- Carries and drives one wheel of a small outdoor rover.
- Datum: the outer face of the outer bearing; plus is toward the wheel.
- Two 683 ball bearings (3 x 7 x 3, inner ring 4.3 outside, outer ring 4.6 inside) lie from -3 to 0 and from -11.7 to -8.7.
- A steel mitre gear lies from -16.2 to -11.7, its back against the inner bearing. It has a 3 mm D bore, 2.5 over the flat, and an M2 set screw at -13.1. Nothing may stand out past the gear.
- The wheel's plastic hub lies from +2 to +10, with a 2 mm web beyond, held by an M2 x 6 centre screw.
- Loads: 100 N upward at +2.1 when someone leans on a corner of the rover; torque up to 0.16 N m.
- The axle must not pull out or float endwise.
- Dust, dew and showers.
- 400 a year, four to a rover.

Stainless steel 303 turns freely and needs no plating in the wet. The journal is 3 mm, as the bearings ask. From the outer bearing's middle to the load is 3.6 mm, so 100 N bends it with 360 N mm. Over 2.65 mm³ that is 136 MPa, which the steel bears.

A collar of 4.2 mm stands against the outer bearing. It touches the inner ring only and clears the 4.6 mm of the outer one. With the gear's back against the other bearing, the axle is held both ways. The gear's set screw stands in a notch 0.3 mm deep in the flat, so a pull on the wheel meets an edge as well as friction.

Beyond the collar the axle grows to 5 mm, with two milled flats 3.7 apart over the last 8 mm. They drive the hub over a larger face than a 3 mm D would. The end is tapped M2, 5 mm deep, for the 4 mm of screw that reach it.

The model, in OpenSCAD:

```openscad
// Axle. It lies along z, with the wheel toward +z; the brief's datum, the outer bearing's outer face, is z = 26 (NOSE_Z).

$fn = 96;
eps = 0.01;

LEAD_IN = 0.3;
SHAFT_D = 3;
SHAFT_FLAT = 2.5;
MITRE_BACK = 7.5;
MITRE_SCREW = 6.1;
MOTOR_Z = 6.8;
BEARING_W = 3;
NOSE_Z = 26;
BEARINGS_Z = [MOTOR_Z + MITRE_BACK, NOSE_Z - BEARING_W];
AXLE_START = 10;
AXLE_END = 36;
AXLE_D = 5;
AXLE_FLATS = 3.7;
AXLE_FLATS_L = 8;
COLLAR_D = 4.2;
COLLAR_L = 0.6;
// depths of the M2 hole
AXLE_THREAD = 5;
AXLE_DRILL = 6.5;
NOTCH_Z = MOTOR_Z + MITRE_SCREW;
NOTCH_W = 2.1;
NOTCH_DEPTH = 0.3;

r = SHAFT_D / 2;
big = AXLE_D / 2;

// The box between these bounds, each given as [low, high].
module block(xs, ys, zs) {
    translate([xs[0], ys[0], zs[0]])
        cube([xs[1] - xs[0], ys[1] - ys[0], zs[1] - zs[0]]);
}

function both(half) = [-half, half];

module axle() {
    difference() {
        rotate_extrude()
            polygon([
                [0, AXLE_START],
                [r - LEAD_IN, AXLE_START],
                [r, AXLE_START + LEAD_IN],
                [r, NOSE_Z],
                [COLLAR_D / 2, NOSE_Z],
                [COLLAR_D / 2, NOSE_Z + COLLAR_L],
                [big, NOSE_Z + COLLAR_L + big - COLLAR_D / 2],
                [big, AXLE_END - LEAD_IN],
                [big - LEAD_IN, AXLE_END],
                [1, AXLE_END],
                [1, AXLE_END - AXLE_THREAD],
                [0.8, AXLE_END - AXLE_THREAD],
                [0.8, AXLE_END - AXLE_DRILL],
                [0, AXLE_END - AXLE_DRILL - 0.5]
            ]);

        // drives from the gear
        block(both(big), [SHAFT_FLAT - r, big], [AXLE_START - eps, BEARINGS_Z[0]]);
        block(both(big), [SHAFT_FLAT - r - NOTCH_DEPTH, big],
              [NOTCH_Z - NOTCH_W / 2, NOTCH_Z + NOTCH_W / 2]);

        // drive the wheel
        for (s = [0, 1])
            mirror([0, s, 0])
                block(both(big), [AXLE_FLATS / 2, big + eps],
                      [AXLE_END - AXLE_FLATS_L, AXLE_END + eps]);
    }
}

axle();
```
